Each air tool has two push-button valves, so we need 8,000 of these stems a year. The stem slides in a brass bushing. Zero is the bushing's seat, plus is inwards, in mm.

The bushing's bore is 5.0 from −2.6 to 16.5, then flares to its end at 17. Eight 1.5 vent holes lie at 5, four 2.5 holes to the motor at 13.1. Beyond 17 is the supply chamber, 8.8 across and 24.8 deep, with damp air at 6.9 bar.

At rest the motor is vented and the supply sealed off. Pressed in 3.2, the vent is shut and supply reaches the motor. Both must never be open together. Air passages need the area of a 3 mm hole.

A spring, 4.5 inside and 5.5 outside, stands on the chamber's floor and returns the stem with up to 7 N. The button has a 5 mm hole from −5.8 to −10.3 and a 2 mm cross hole at −7.8. The finger's force limit is 25 N.

Damp air calls for stainless, and 303 turns well. The stem is 4.96 mm in the 5 mm bore. At that size air pushes back with 13.5 N, and with the spring the finger needs about 21.

A 2.5 mm waist from 4.2 to 14.6 mm joins motor holes and vent holes at rest. Its front edge shuts the vent after 1.55 mm, and its rear edge opens the supply after 1.9, so the two never overlap.

A full-size collar from 7 to 9 mm steadies the stem across the waist. Three flats on it leave about 8.7 mm² for the venting air, more than a 3 mm hole.

Behind the waist a groove takes a 3 × 1 mm O-ring, squeezed 11%, which seals the supply at rest. A 7 mm flange then stops against the bushing's end, and a 3.8 mm tail centres the spring. A 2 mm cross hole at the front takes the button's pin.

CAD program (OpenSCAD, mm):

```openscad
// Valve stem.

$fn = 96;
eps = 0.01;

BARREL_D = 45;
PLAY = 0.04;
BUSHING_HEAD = 5;
BUTTON_GAP = 0.8;
BUTTON_PIN_D = 2;
BUTTON_PIN_AT = 2;
VALVE_BORE = 5;
BUSHING_LENGTH = 17;
STEM_D = VALVE_BORE - PLAY;
STEM_WAIST_D = 2.5;
STEM_IN_BUTTON = 4.5;
STEM_FLANGE_D = 7;
STEM_FLANGE_T = 0.8;
STEM_TAIL_D = 3.8;
STEM_WAIST = [4.2, 14.6];  // the vent shuts after 1.55 mm, and the inlet opens after 1.9
STEM_GUIDE = [7, 9];  // a three-cornered collar that guides the stem and lets air by
STEM_FLATS = 1.45;
Z_HUB = -BUSHING_HEAD - BUTTON_GAP;
Z_SPRING = BUSHING_LENGTH + STEM_FLANGE_T;
STEM_SEAL = [3, 1, 3.22];  // bore, cord, root
STEM_SEAL_AT = 15.9;
EDGE = 0.3;  // broken edges at both ends

// Root diameter and both flanks of an O-ring's groove.
function seal_groove(seal, at) =
    let (half = 1.3 * seal[1] / 2)
    [seal[2], at - half, at + half];

// Revolves an outline of [diameter, z] points, closed along the axis.
module turn(outline) {
    rotate_extrude()
        polygon([
            [0, outline[0][1]],
            for (p = outline) [p[0] / 2, p[1]],
            [0, outline[len(outline) - 1][1]]
        ]);
}

module ring(outside, inside, length, start = 0) {
    translate([0, 0, start])
        linear_extrude(length)
            difference() {
                circle(d = outside);
                circle(d = inside);
            }
}

module groove(grooves) {
    for (g = grooves)
        ring(g[0] + 10, g[0], g[2] - g[1], g[1]);
}

// Mills flats at that distance from the axis.
module flats(count, distance, start, end) {
    translate([0, 0, start - eps])
        linear_extrude(end - start + 2 * eps)
            difference() {
                circle(r = BARREL_D);
                circle(r = distance / cos(180 / count), $fn = count);
            }
}

module cross_hole(d, z) {
    translate([0, 0, z])
        rotate([90, 0, 0])
            cylinder(d = d, h = BARREL_D, center = true);
}

STEM_START = Z_HUB - STEM_IN_BUTTON;
STEM_END = Z_SPRING + 3;
STEM = [
    [STEM_D - 2 * EDGE, STEM_START],
    [STEM_D, STEM_START + EDGE],
    [STEM_D, BUSHING_LENGTH],
    [STEM_FLANGE_D, BUSHING_LENGTH],
    [STEM_FLANGE_D, Z_SPRING],
    [STEM_TAIL_D, Z_SPRING],
    [STEM_TAIL_D, STEM_END - EDGE],
    [STEM_TAIL_D - 2 * EDGE, STEM_END]
];
STEM_GROOVES = [
    [STEM_WAIST_D, STEM_WAIST[0], STEM_GUIDE[0]],
    [STEM_WAIST_D, STEM_GUIDE[1], STEM_WAIST[1]],
    seal_groove(STEM_SEAL, STEM_SEAL_AT)
];

module stem() {
    difference() {
        turn(STEM);
        groove(STEM_GROOVES);
        flats(3, STEM_FLATS, STEM_GUIDE[0], STEM_GUIDE[1]);
        cross_hole(BUTTON_PIN_D, Z_HUB - BUTTON_PIN_AT);
    }
}

stem();
```
